- Guide for a captive hold-down screw on a mounting tray; it houses the spring that lifts the screw.
- Datum: the tray's top face. The tray is 2.5 thick, with a 10.7 hole countersunk at 90° to 12.7 from below. It rests on a tapped pad 10 thick, so nothing may stand below it.
- Screw: head 14.3 across, then a neck 4 × 21.5, then M5 thread 5 long. With the head seated, all the thread must lie in the pad. Released, the tip must clear the pad by 5.
- A loose washer, 8.6 × 0.5, rides on the neck above the thread and must be caught.
- Spring under the head: 8.5 outside, solid at 3.
- Clamp force: 1,500 N.
- The part must stay in the tray for good.
- 1,000 a year, indoors.

The screw's length sets the height. For the thread to lie wholly in the pad, the head must seat between 14 and 19 mm above the tray; I choose 15 mm.

Inside the 9 mm bore is a 1 mm web, from 9.5 to 10.5 mm up. Its 5.1 mm hole lets the M5 thread through but stops the washer. Released, the tip then hangs 6.5 mm above the pad. Above the web, 4.5 mm remains for a spring that goes solid at 3 mm.

I turn it from 304 bar, which is soft enough to flare. The body is 12 mm across. Its shoulder bears on 23 mm² of tray, so 1,500 N gives 65 MPa there. The shank fills the 10.7 mm hole, with a straight knurl against turning. Its rim, 0.85 mm thick, is flared into the countersink and ends flush with the tray's underside.

The model, in FreeCAD:

```python
"""Ferrule."""

import FreeCAD as App
import Part
from FreeCAD import Vector

TRAY_T = 2.5
EDGE = 0.5
FERRULE_D, FERRULE_H, FERRULE_BORE, SEAT_D, FLARE_D = 12, 15, 9, 10.7, 12.7
WEB_Z = 9.5
WEB_T = 1
WEB_HOLE = 5.1
flared = True

flare = (FLARE_D - SEAT_D) / 2
shank, bore = SEAT_D / 2, FERRULE_BORE / 2  # a straight knurl on the shank keys it in the tray
if flared:
    rim = [(bore, flare - TRAY_T), (bore + flare, -TRAY_T), (shank + flare, -TRAY_T), (shank, flare - TRAY_T)]
else:
    rim = [(bore, -TRAY_T - 0.1), (shank, -TRAY_T - 0.1)]
profile = rim + [
    (shank, 0), (FERRULE_D / 2, 0), (FERRULE_D / 2, FERRULE_H - EDGE), (FERRULE_D / 2 - EDGE, FERRULE_H),
    (bore, FERRULE_H), (bore, WEB_Z + WEB_T), (WEB_HOLE / 2, WEB_Z + WEB_T), (WEB_HOLE / 2, WEB_Z), (bore, WEB_Z),
]
points = [Vector(x, 0, z) for x, z in profile]
face = Part.Face(Part.makePolygon(points + [points[0]]))
ferrule = face.revolve(Vector(0, 0, 0), Vector(0, 0, 1), 360)

result = ferrule
Part.show(result)
```
